Design the shaft of a 750 W servo motor. All stations are from the motor's mounting face, plus forward.

- Output end: 16 h6 up to +40 mm, with a 5 x 5 x 30 mm key sunk 3 mm at the tip and an M5 thread for pulling on a coupling.
- Front bearing: 20 mm bore, 0 to -14 mm, inner ring 28.6 mm outside.
- Rotor core: 22 JS7 bore, -26 to -80 mm, pressed on from the rear.
- Rear bearing: 12 mm bore, -94 to -104 mm, inner ring 18.4 mm outside.
- Encoder hub: a 1:10 taper bore, 9.6 mm at -110 mm, drawn on by an M3 screw. The shaft should end at -118 mm.

The load is 392 N sideways at +25 mm with 147 N of thrust either way. Torque peaks at 7.16 N m and speed at 4,500 rpm. Nothing may work loose on its seat.

Each part on this shaft needs a true seat, so it is turned from C45, milled for the key and ground between centres.

The diameters step down both ways from a 25 mm collar between -14 and -26 mm. The front bearing and the rotor core both stop against it. A 17 mm neck stops the rear bearing and stays below its inner ring's 18.4 mm.

The journals are k5, slightly over the bearing bores. The core seat is 22.04 h6, at least 0.0165 mm tight in a JS7 bore. The keyway is 4.98 mm wide, so the key presses in.

Run-outs 1.3 mm wide and 0.3 mm deep let the wheel reach the shoulders. The highest bending stress is in the one beside the output end, 15.4 mm across: 392 N × 22 mm / 359 mm³ = 24 MPa, low for C45.

The part in build123d (millimetres):

```python
"""Shaft. The keyway faces +Y. Both ends are tapped behind their centres."""

from build123d import *

LEAD_IN = 0.5
M3 = 3
M3_DRILL = 2.5
TAP_RUN_OUT = 1.5
Z_PLATFORM = -110
FRONT_BEARING, Z_FRONT_BEARING = (20, 47, 14, 28.6), -14  # 6204
REAR_BEARING, Z_REAR_BEARING = (12, 32, 10, 18.4), -104  # 6201
BEARING_GRIP = 0.005
SHAFT_D, Z_TIP, Z_SHOULDER = 16, 40, 3  # shaft end 16 h6 x 40
KEY_L = 30
KEYWAY_W = 4.98
KEYWAY_DEPTH = 3
TIP_THREAD, TIP_DRILL, TIP_TAP_DEPTH = 5, 4.2, 8  # M5 pulls a coupling on
COLLAR_D, CORE_BORE, CORE_GRIP, NECK_D = 25, 22, 0.04, 17
TAIL_D, TAIL_TAPER, H_TAIL, TAIL_TAP_DEPTH = 9.6, 0.1, 8, 7  # a ground 1:10 cone centres the encoder's hub
UNDERCUT_W, UNDERCUT_DEPTH = 1.3, 0.3  # for grinding
STACK = 54
Z_STACK = -80


def half_section(points):
    """A closed (radius, z) outline to revolve about Z."""
    with BuildSketch(Plane.XZ) as section:
        with BuildLine():
            Polyline(*points, close=True)
        make_face()
    return section.sketch


def blind_hole(diameter, depth, drill, run_out=TAP_RUN_OUT):
    """A tapped, reamed or only drilled hole down from the origin, with the drill's run-out and point."""
    step = [(diameter / 2, -depth), (drill / 2, -depth)] if diameter > drill else []
    with BuildPart(mode=Mode.PRIVATE) as hole:
        revolve(half_section([(0, 0), (diameter / 2, 0), *step, (drill / 2, -depth - run_out), (0, -depth - run_out - 0.3 * drill)]), Axis.Z)
    return hole.part


def tail_d(height):
    return TAIL_D - TAIL_TAPER * height


def shaft_steps():
    """Each length of the shaft from the tip to the tail's cone: diameter, front station, rear station."""
    stations = [Z_TIP, Z_SHOULDER, Z_FRONT_BEARING, Z_STACK + STACK, Z_STACK, Z_REAR_BEARING + REAR_BEARING[2], Z_PLATFORM]
    sizes = [SHAFT_D, FRONT_BEARING[0] + BEARING_GRIP, COLLAR_D, CORE_BORE + CORE_GRIP, NECK_D, REAR_BEARING[0] + BEARING_GRIP]
    return list(zip(sizes, stations, stations[1:]))


def shaft_undercuts():
    """Wheel run-outs at the shoulders of the ground seats: seat diameter, rear station."""
    end, front, _, core, _, rear = shaft_steps()
    return [(d, z) for d, _, z in (end, front)] + [(d, z - UNDERCUT_W) for d, z, *_ in (core, rear, (tail_d(UNDERCUT_W), Z_PLATFORM))]


outline, tail = [(0, Z_TIP)], Z_PLATFORM - H_TAIL
for d, front, rear in shaft_steps():
    if front >= Z_FRONT_BEARING:
        outline += [(d / 2 - LEAD_IN, front), (d / 2, front - LEAD_IN)]
    else:
        outline += [(d / 2, front)]
    outline += [(d / 2, rear)] if rear >= Z_FRONT_BEARING else [(d / 2, rear + LEAD_IN), (d / 2 - LEAD_IN, rear)]
outline += [(TAIL_D / 2, Z_PLATFORM), (tail_d(H_TAIL - LEAD_IN) / 2, tail + LEAD_IN), (tail_d(H_TAIL - LEAD_IN) / 2 - LEAD_IN, tail), (0, tail)]
with BuildPart() as shaft:
    revolve(half_section(outline), Axis.Z)
    for d, z in shaft_undercuts():
        root = d / 2 - UNDERCUT_DEPTH
        revolve(half_section([(root, z), (d, z), (d, z + UNDERCUT_W), (root, z + UNDERCUT_W)]), Axis.Z, mode=Mode.SUBTRACT)
    with BuildSketch(Plane.XZ.offset(-SHAFT_D / 2)):
        with Locations((0, Z_TIP)):
            SlotOverall(2 * KEY_L, KEYWAY_W, rotation=90)
    extrude(amount=KEYWAY_DEPTH, mode=Mode.SUBTRACT)
    for end, thread, drill, depth in ((Pos(0, 0, Z_TIP), TIP_THREAD, TIP_DRILL, TIP_TAP_DEPTH), (Location((0, 0, tail), (180, 0, 0)), M3, M3_DRILL, TAIL_TAP_DEPTH)):
        add(end * blind_hole(thread, depth, drill, 2 * TAP_RUN_OUT), mode=Mode.SUBTRACT)
        with Locations(end):
            CounterSinkHole(drill / 2, thread / 2 + LEAD_IN, drill, 60)

result = shaft.part
```
